A safety thermostat must feel the wall temperature of a diffusion pump's barrel and cut the heat at 80 °C if the cooling water fails. This part carries it.

- Barrel: upright, stainless, 120.65 mm outside.
- Cooling coil: 7.94 mm tube wound on the barrel, turns 25.4 mm apart between centres, standing 8 mm off the wall. The part sits midway between two turns and must not touch them.
- Thermostat: 16 mm across, flat base, M4 stud 4.5 mm long. It points straight out from the barrel and must clear the coil.
- The barrel wall is a vacuum wall and may not be pierced.
- Heat must reach the thermostat from the wall.
- Needed: 200 a year.

Between the turns there is 17.5 mm of free wall. A boss of 12 mm diameter leaves 2.7 mm on each side, so it senses the wall and not the tube. At 10 mm long it carries the thermostat's base 2 mm beyond the coil; down between the turns, the 16 mm body would have only 0.7 mm to spare on each side.

It is turned from 304 bar, the same metal as the barrel, so the two expand together. The foot is coped to the barrel's 60.3 mm radius. It then meets the wall over its whole face, which gives the braze an even gap and the heat a full path.

The M4 thread is 6 mm deep for the 4.5 mm stud, in a hole drilled 8 mm deep. That leaves 2 mm of metal above the wall, so the hole stays clear of the brazed joint. The outer edge is chamfered 0.5 mm.

The part in CadQuery (millimetres):

```python
"""Thermostat boss. The origin is on the barrel's outer face; Z points straight out from the barrel and Y up along it."""

import cadquery as cq

BARREL_D = 120.65
BARREL_R = BARREL_D / 2
EDGE = 0.5
SENSOR = (12, 10, 2, BARREL_R, 4, 3.3, 6)  # carries the thermostat that opens when the water fails
d, length, floor, saddle_r, thread, core, tap_depth = SENSOR

# the foot is coped to the wall
wall = cq.Workplane("XZ").center(0, -saddle_r).circle(saddle_r).extrude(d, both=True)

result = (
    cq.Workplane("XY", origin=(0, 0, -d / 2))
    .circle(d / 2)
    .extrude(length + d / 2)
    .faces(">Z")
    .edges()
    .chamfer(EDGE)
    .faces(">Z")
    .workplane()
    .cboreHole(core, thread, tap_depth, length - floor)
    .cut(wall)
)
```
